A removable underside is needed for a drone's tail, to keep rain and spray off the electronics; one per aircraft, 100 a year. Datum: the rear bulkhead's middle plane, and the frame's underside. The cover above ends 37 mm up in a rim 160 mm to each side at x 22, 151 at x 74 and 136 at x 126, closing at x 130, and a foam strip 2 mm thick, squeezed to 1.4, lies between. An equipment tray has its underside 2 mm down, with screw heads 3.5 mm high beneath it, and M4 pillars end on it at x 71, 126 mm out, and x 113, 104 mm out, both sides. The pan carries a 16 mm push button that faces aft and a 16 mm connector that faces down at x 109, 36 mm to the left as seen from behind, and must fit round the bulkhead, the arm blocks beside it and the legs' plates, 6 mm thick, under those blocks.

The pan is a shallow tub with cut-outs for the frame, posts and two panel holes. At 100 a year that doesn't earn a mould, so it is printed in PA12 with walls of about 2.5 mm, 1.9 at their thinnest where the sides turn in to the floor, and painted.

Its top edge follows the cover's rim and has a flange, to which the foam strip is glued. The sides run straight between their corners, up to about 1.5 mm inside the curved rim; a flange that ended with them would be only about 3.4 mm wide there, and the strip would overhang it. So the flange is drawn out past the sides to the cover's rim, for about 5 mm, and carries the strip's whole width. The floor's inside lies 7.5 mm below the frame, which leaves 2 mm under the tray's screw heads. The sides lean in toward the floor, and the tail face stays upright down to the tray's level, so that the button's flange sits flat in its 16.2 mm hole.

Four posts, 11 mm across with 4.5 mm holes, rise to the tray. The screws clamp pan, tray and pillar in one stack and don't bend the floor.

The connector has a 16.2 mm hole in the floor. Beside each arm block the side wall stands up to 0.5 mm below the frame, and behind the block its edge follows the block's side, about 1 mm away. The legs' plates leave room for this, as they begin nearly 10 mm further out. A wall cut down by the plates' depth, to 7 mm below the frame, would end only 0.5 mm above the floor's inside and let spray in from x 5 to 32. Some still creeps in through the gaps, so the boards above must be coated. Water that gets in leaves by a 4 mm drain at x 19. The front wall's edge stays 0.5 mm below the bulkhead's underside.

The part in CadQuery (millimetres):

```python
"""Rear pan. The origin is the middle of the aircraft at the frame's top, with x aft and z up; the rear bulkhead's middle plane is at x = 261 and the frame's underside at z = -60."""

import math
import cadquery as cq

CLEAR = {3: 3.4, 4: 4.5, 5: 5.5, 6: 6.6}  # ISO 273 medium
DRAFT = 1
RAIL_H = 60
RAIL_W = 20
RAIL_IN = 158  # inner face
RAIL_OUT = RAIL_IN + RAIL_W
BULK_T = 16
BULK_END = 261
RAIL_END = BULK_END + BULK_T / 2
ROOT_X, ROOT_Y, ARM_ANGLE = 260, 160, 52
BLOCK_W = 56
FACE = 86  # outer end of the arm block, from the arm's root
END_FLANGE_T = 10
END_FLANGE_Y = 75
SHEET_T = 2
WALL = 2.5
RIM_W = 5
RIM_START = 296
RIM_Z = -23
GASKET_GAP = 1.4
REAR_ROWS = [(232, 162, 159, 32, 144, 49, 46), (283, 160, 156, 31, 141, 48, 45), (335, 151, 148, 28, 133, 42, 39),
             (387, 136, 134.5, 25, 122, 34, 31), (391, 132, 130.5, 22, 119, 30, 27)]
TAIL_RECESS = (383, 50)
TUB_TOP = RIM_Z - GASKET_GAP
PAN_Z = -70
REAR_POSTS = [(x, j * y) for x, y in ((332, 126), (374, 104)) for j in (-1, 1)]
DRAIN_D = 4
TUB_DRAIN_X = 280
SWITCH_Y, SWITCH_Z, PAN_START, PAN_END = -62, -45, 249.5, 391
OUTLET_AT = (370, -36)
OUTLET_D = 16
TRAY_Z = -RAIL_H - SHEET_T


def outline(points):
    """A closed wire through points; the third number rounds that corner."""
    face = cq.Face.makeFromWires(cq.Wire.makePolygon([(x, y, 0) for x, y, _ in points], close=True))
    for x, y, r in points:
        if r:
            corner = min(face.Vertices(), key=lambda v: math.hypot(v.X - x, v.Y - y))
            face = face.fillet2D(r, [corner])
    return face.outerWire()


def cover_section(row, wall, lean):
    x, rim, side, side_z, top, top_z, middle_z = row
    low = RIM_Z - 3 - wall
    foot = rim + (rim - side) * (RIM_Z - low) / (side_z - RIM_Z)
    half = [(foot - wall, low, 0), (side - wall, side_z - wall / 2, 8), (top - wall / 2, top_z - wall, 10),
            (TAIL_RECESS[1] + 3, top_z - wall, 6), (TAIL_RECESS[1] - 6, middle_z - wall, 6)]
    section = outline([*half, *((-y, z, r) for y, z, r in reversed(half))])
    section = section.moved(cq.Location(cq.Plane.named("YZ", (x + lean * wall, 0, 0))))
    return section.rotate(cq.Vector(x, 0, RIM_Z), cq.Vector(x, 1, RIM_Z), lean * DRAFT)


def rim_plate(inset):
    """A plate at the tub's top with the cover's outline at its rim, from where the frame ends."""
    last = len(REAR_ROWS) - 1
    wires = [cover_section(row, inset, (k == 0) - (k >= last - 1)) for k, row in enumerate(REAR_ROWS)]
    cover = cq.Workplane(obj=cq.Solid.makeLoft(wires[:-1])).union(cq.Workplane(obj=cq.Solid.makeLoft(wires[-2:])))
    slab = cq.Workplane("XY").box(400 - RIM_START, 400, 1, centered=(False, True, False)).translate((RIM_START, 0, RIM_Z - 1))
    face = cover.intersect(slab).faces(">Z").val().translate(cq.Vector(0, 0, TUB_TOP - WALL - RIM_Z))
    return cq.Workplane(obj=cq.Solid.extrudeLinear(face, cq.Vector(0, 0, WALL)))


def tub_body(plans, wall=0):
    """Flat facets between plans that are given from the top down."""
    wires = []
    for k, (z, plan) in enumerate(plans):
        inset = [(x + (wall if n == 0 else -1.2 * wall * (n >= len(plan) - 2)), y - 1.1 * wall, 8 - wall) for n, (x, y) in enumerate(plan)]
        wire = outline([*((x, -y, r) for x, y, r in inset), *reversed(inset)])
        wires.append(wire.translate(cq.Vector(0, 0, z + wall * (k == len(plans) - 1))))
    return cq.Workplane(obj=cq.Solid.makeLoft(wires, True))


def frame_room():
    """The room that the frame takes, open upward. The legs' plates lie outside the pan's sides and need none."""
    low = -RAIL_H - 0.5
    arm = (
        cq.Workplane("XY", origin=(ROOT_X, ROOT_Y, low))
        .transformed(rotate=(0, 0, ARM_ANGLE))
        .center((2 + FACE) / 2, 0)
        .rect(FACE - 2, BLOCK_W + 1.2)
        .extrude(-low, taper=-DRAFT)
    )
    x0, x1, y0, y1 = RAIL_END - 3, RAIL_END + END_FLANGE_T + 7, END_FLANGE_Y - 1, 190
    flange = (
        cq.Workplane("XY", origin=((x0 + x1) / 2, (y0 + y1) / 2, low))
        .rect(x1 - x0, y1 - y0)
        .extrude(-low, taper=-DRAFT)
    )
    x0, x1 = 230, RAIL_END + 0.5
    bulkhead = (
        cq.Workplane("XY", origin=((x0 + x1) / 2, 0, low))
        .rect(x1 - x0, 2 * RAIL_OUT)
        .extrude(-low, taper=-DRAFT)
    )
    corner = arm.union(flange)
    return bulkhead.union(corner).union(corner.mirror("XZ"))


plans = [
    (TUB_TOP, [(PAN_START, 152), (290, 158), (338, 150), (PAN_END, 134)]),
    (PAN_Z + 8, [(PAN_START, 146), (290, 148), (338, 142), (PAN_END, 122)]),
    (PAN_Z, [(PAN_START, 138), (290, 140), (336, 136), (PAN_END - 7, 116)]),
]

# the flange reaches the cover's rim; 0.05 keeps its end out of the tail face's plane
pan = tub_body(plans).union(rim_plate(0.05))
flange_band = rim_plate(0).cut(rim_plate(RIM_W))
pan = pan.cut(tub_body(plans, WALL).cut(flange_band)).cut(frame_room())

posts = cq.Workplane("XY", origin=(0, 0, PAN_Z + 1)).pushPoints(REAR_POSTS).circle(11 / 2).extrude(TRAY_Z - PAN_Z - 1)
post_holes = cq.Workplane("XY", origin=(0, 0, PAN_Z)).pushPoints(REAR_POSTS).circle(CLEAR[4] / 2).extrude(10)
switch_hole = cq.Workplane("YZ", origin=(PAN_END, SWITCH_Y, SWITCH_Z)).circle(16.2 / 2).extrude(-6)
drain = cq.Workplane("XY", origin=(TUB_DRAIN_X, 0, PAN_Z)).circle(DRAIN_D / 2).extrude(WALL)
outlet = cq.Workplane("XY", origin=(*OUTLET_AT, PAN_Z)).circle((OUTLET_D + 0.2) / 2).extrude(WALL)

result = pan.union(posts).cut(post_holes).cut(switch_hole).cut(drain).cut(outlet)
```
